This part keeps a soft scraper blade in the base of a toy. Heights are from the base's inner floor, and y runs rearward from the blade's middle.
- Blade flange: TPE, 58 mm long, lying on the floor from y -1.2 to 3.4, 1.5 mm thick. The blade hangs from it through a slot in the floor, 58.6 mm long, from y -0.8 to 0.8. The flange has to be squeezed to about 1.2 mm along its whole length.
- Three posts at y 6.8, 24 mm apart, about 4.8 mm across, with tops at 5.7 mm. They take 2.3 mm screws with heads 4.4 mm wide and 1.9 mm high.
- An inlet collar ends at y -1.7.
- A removable bin passes 9.5 mm above the floor, and nothing may touch it, screw heads included.

The toy sells 100,000 a year and uses one.

The screws stand 6.8 mm behind the blade and 24 mm apart, yet the squeeze must be even between them. A flat plate would bow. A tray with its open side down is much stiffer: 9.9 mm wide and 6 mm deep, it has about 31 times the bending stiffness of its 1.5 mm plate alone.

The tray's front wall does the clamping. It ends 1.2 mm above the floor when the plate rests on the posts. So the posts set the squeeze, not the screwdriver.

The wall stands behind the slot, at y 1.0 to 2.4, so that its whole 1.4 mm presses the flange on solid floor. Over the blade, at y -1.1 to 0.3, only its front 0.3 mm would have floor under it; the other 1.1 mm would be over the slot, where it would push the blade down instead of squeezing the flange. The rear wall stands at y 9.5 to 10.9, and the tray clears the posts.

It is 62 mm long and covers the flange's ends. The top is at 7.2 mm, and the screw heads reach 9.1 mm, 0.4 mm under the bin. ABS, moulded with 1.4 mm walls and three 2.6 mm holes, does this in a straight pull, parted at the rim.

CAD program (CadQuery, mm):

```python
"""Clamp strip. An upturned tray whose front wall presses on the scraper's flange.
Here z counts from the ground, 7.5 below the base's inner floor, and y from the toy's middle, 3.7 ahead of the blade's."""

import cadquery as cq

WALL, THIN, DRAFT = 1.5, 1.4, 1
BOTTOM = 6
TOP = 50
FLOOR = BOTTOM + WALL
CLEAR_D = 2.6
SCRAPER_Y = 3.7
SCRAPER_L = 58
STRIP_Y = 10.5
STRIP_Z = 13.2
STRIP_PITCH = 24


def drafted(sketch, wide, narrow, at=(0, 0), draft=DRAFT):
    """Extrudes a plan from the height wide up to the height narrow, where its draft has made it smaller."""
    return cq.Workplane("XY", origin=(*at, wide)).placeSketch(sketch).extrude(narrow - wide, taper=draft)


def plan(length, width, corner):
    return cq.Sketch().rect(length, width).vertices().fillet(corner).reset()


def holes(d, places, low, high):
    return cq.Workplane("XY", origin=(0, 0, low)).pushPoints(places).circle(d / 2).extrude(high - low)


STRIP_SCREWS = [(k * STRIP_PITCH, STRIP_Y) for k in (-1, 0, 1)]

low, width = FLOOR + WALL - 0.3, 9.9
middle = (0, SCRAPER_Y + 1 + width / 2)  # the front wall stands behind the blade's slot, over solid floor
strip = (
    drafted(plan(SCRAPER_L + 4, width, 2), low, STRIP_Z + WALL, middle)
    .cut(drafted(plan(SCRAPER_L + 4 - 2 * THIN, width - 2 * THIN, 0.6), low, STRIP_Z, middle))
    .cut(holes(CLEAR_D, STRIP_SCREWS, low, TOP))
)

result = strip
```
